This lever keeps the lid of a small test socket shut until a finger pushes its top toward the hinge. Datum: its pivot, lid shut; y toward the hinge, z up; mm.
- Pivot pin 1.2 across, in lid cheeks 5.4 apart.
- Catch on the base: underside z −4.7, front edge y −0.55, back wall y 0.9, 4.2 wide, between posts 5.3 apart. A ramp above it pushes the lever aside on closing. Allow 0.3 of play under the catch.
- Lid's stop at rest: edge at y −0.8, z −2.1. Stop at 20° of release: a 45° face passing 1.4 behind and below the pivot.
- Return spring round the pin: 2.3 outside, 3.0 long, one leg 1.5 long pressing up on the lever.
- Holds 1.6 N of lid lift; releases under 10 N. A knock from above must not free it.
- Height limit z 4.0. Oven air at 150 °C. 5,000 a year.

A square hook face at z −5.0 gives the 0.3 of play and reaches 1.0 under the catch. The contact lies almost straight below the pivot, so the lid's lift has hardly any lever to turn the hook out. At 20° the nose stands about 0.7 clear.

The tab rises 2.6 above the pivot, and its top lies wholly ahead of it. Pressing straight down therefore holds the hook in, while a push toward the hinge frees it. A round heel behind the pivot meets the lid's 45° face to end the swing.

The arm is 1.2 thick and 5.0 wide at the front. Its sides are bevelled to 3.9 behind, which centres it between the posts.

A slot open to the rear takes the spring. Its round end, radius 1.25, keeps the coil in line while the pin goes in.

The part is moulded in PPS with 40% glass for the oven, parted at its flat outer face and, on the tab, at the crest. The 1.3 pivot bore is drilled.

The model, in FreeCAD:

```python
"""Latch."""

import math

import FreeCAD as App
import Part
from FreeCAD import Vector

DRAFT = 1
LEAN = math.tan(math.radians(DRAFT))
WIDTH = 9.6
RELEASE = 20  # swing of the latch
FRONT = -8.4
TOP = 6.6
CATCH_Y = -6.95
LEDGE = 4.0
HINGE_Y, HINGE_Z = 6.8, 5.3  # the lid's hinge on the base
LID_FRONT = FRONT - HINGE_Y
CHEEK_Z = TOP - HINGE_Z
PIVOT_Y, PIVOT_Z = -13.2, 3.4
SEAT, SEAT_ANGLE = 1.4, 45  # from the pivot to the face that stops the latch's heel and bears its spring
LATCH_W, LATCH_TIP = 5.0, -5.9
LATCH_FACE = LID_FRONT - PIVOT_Y
ARM_T, HUB_R = 1.2, 1.2
BITE, HOOK_R, NOSE_LAND = 1.0, 0.15, 0.25
HOOK_PLAY = 0.3  # lets the hook snap in with base, lid and latch each 0.1 off
HOOK_W, EDGE_LAND = 3.9, 0.3  # bevels behind the arm's face centre it between the posts
TAB_LIP, TAB_CREST, TAB_R = Vector(0, LATCH_FACE, 2.5), Vector(0, -0.2, 2.6), 0.25
HEEL_L, HEEL_R = 1.9, 0.4
SLOT_W, SLOT_R, ROOF_ANGLE = 3.3, 1.25, 3  # its round end holds the latch spring in line for the pin
PIN_D = 1.2
PIN_PLAY = 0.1


def polar(length, angle):
    return Vector(0, length * math.cos(math.radians(angle)), length * math.sin(math.radians(angle)))


def on_slope(offset, angle, y=None, z=None):
    """The point (y, z) on a line that rises at angle and passes offset to the right of the origin."""
    foot, rise = polar(offset, angle - 90), math.tan(math.radians(angle))
    if z is None:
        return Vector(0, y, foot.z + (y - foot.y) * rise)
    return Vector(0, foot.y + (z - foot.z) / rise, z)


def across(side_view):
    """A side view (y, z) extruded across the socket."""
    return side_view.translated(Vector(-WIDTH / 2, 0, 0)).extrude(Vector(WIDTH, 0, 0))


def drafted(shape, width, wide_at, lean):
    """The shape trimmed to width at y = wide_at, each side leaning inwards by lean along y."""
    y1, y2 = wide_at - WIDTH, wide_at + WIDTH
    x1, x2 = width / 2 + WIDTH * lean, width / 2 - WIDTH * lean
    plan = Part.makePolygon([Vector(-x1, y1, -WIDTH), Vector(x1, y1, -WIDTH), Vector(x2, y2, -WIDTH),
                             Vector(-x2, y2, -WIDTH), Vector(-x1, y1, -WIDTH)])
    return shape.common(Part.Face(plan).extrude(Vector(0, 0, 2 * WIDTH)))


def tangent_angle(centre, radius):
    """The slope of the line from the origin that passes radius to the left of centre."""
    return math.degrees(math.atan2(centre.z, centre.y) + math.asin(radius / centre.Length))


HEEL = polar(SEAT - HEEL_R, SEAT_ANGLE + RELEASE - 90) + polar(HEEL_L, SEAT_ANGLE + RELEASE)
drilled = True

under, back = tangent_angle(HEEL, HUB_R - HEEL_R), tangent_angle(HEEL - TAB_CREST, HEEL_R)
hub = on_slope(HUB_R, under, z=-HUB_R)
up, down = polar(1, under), polar(1, back)
heel = hub + up * ((TAB_CREST - hub).cross(down).x / up.cross(down).x)
arm_y, nose_y = LATCH_FACE + ARM_T, CATCH_Y + BITE - HINGE_Y - PIVOT_Y
hook_z = LEDGE - HOOK_PLAY - HINGE_Z - PIVOT_Z

side = Part.makePolygon([
    TAB_LIP, Vector(0, LATCH_FACE, LATCH_TIP), Vector(0, arm_y, LATCH_TIP), Vector(0, nose_y, hook_z - NOSE_LAND),
    Vector(0, nose_y, hook_z), Vector(0, arm_y, hook_z), Vector(0, arm_y, -HUB_R), hub, heel, TAB_CREST, TAB_LIP])
latch = across(Part.Face(side))
for corner, radius in ((Vector(0, arm_y, hook_z), HOOK_R), (hub, HUB_R), (heel, HEEL_R), (TAB_CREST, TAB_R),
                       (TAB_LIP, TAB_R)):
    edge = min(latch.Edges, key=lambda e: e.CenterOfMass.distanceToPoint(corner))
    latch = latch.makeFillet(radius, [edge])
latch = drafted(latch, LATCH_W, LATCH_FACE, LEAN)

# bevelled sides of arm and hook, below the stop bar
bevel = Part.Face(Part.makePolygon([
    Vector(LATCH_W / 2, LATCH_FACE + EDGE_LAND, LATCH_TIP), Vector(LATCH_W / 2, nose_y, LATCH_TIP),
    Vector(HOOK_W / 2 - (nose_y - arm_y) * LEAN, nose_y, LATCH_TIP), Vector(HOOK_W / 2, arm_y, LATCH_TIP),
    Vector(LATCH_W / 2, LATCH_FACE + EDGE_LAND, LATCH_TIP)]))
bevel = bevel.extrude(Vector(0, 0, CHEEK_Z - PIVOT_Z - LATCH_TIP))
latch = latch.cut(bevel).cut(bevel.mirror(Vector(0, 0, 0), Vector(1, 0, 0)))

# slot for the spring, open to the rear, and drilled pivot bore
roof = polar(SLOT_R, ROOF_ANGLE + 90)
floor = Vector(0, arm_y, -math.sqrt(SLOT_R ** 2 - arm_y ** 2))
round_end = Part.Arc(floor, Vector(0, -SLOT_R, 0), roof).toShape()
sides = Part.makePolygon([roof, on_slope(-SLOT_R, ROOF_ANGLE, y=heel.y), Vector(0, heel.y, -SLOT_R),
                          Vector(0, arm_y, -SLOT_R), floor])
slot = Part.Face(Part.Wire([round_end] + sides.Edges))
latch = latch.cut(drafted(across(slot), SLOT_W, heel.y, -LEAN))
if drilled:
    latch = latch.cut(Part.makeCylinder((PIN_D + PIN_PLAY) / 2, WIDTH, Vector(-WIDTH / 2, 0, 0), Vector(1, 0, 0)))

result = latch.removeSplitter()
Part.show(result)
```
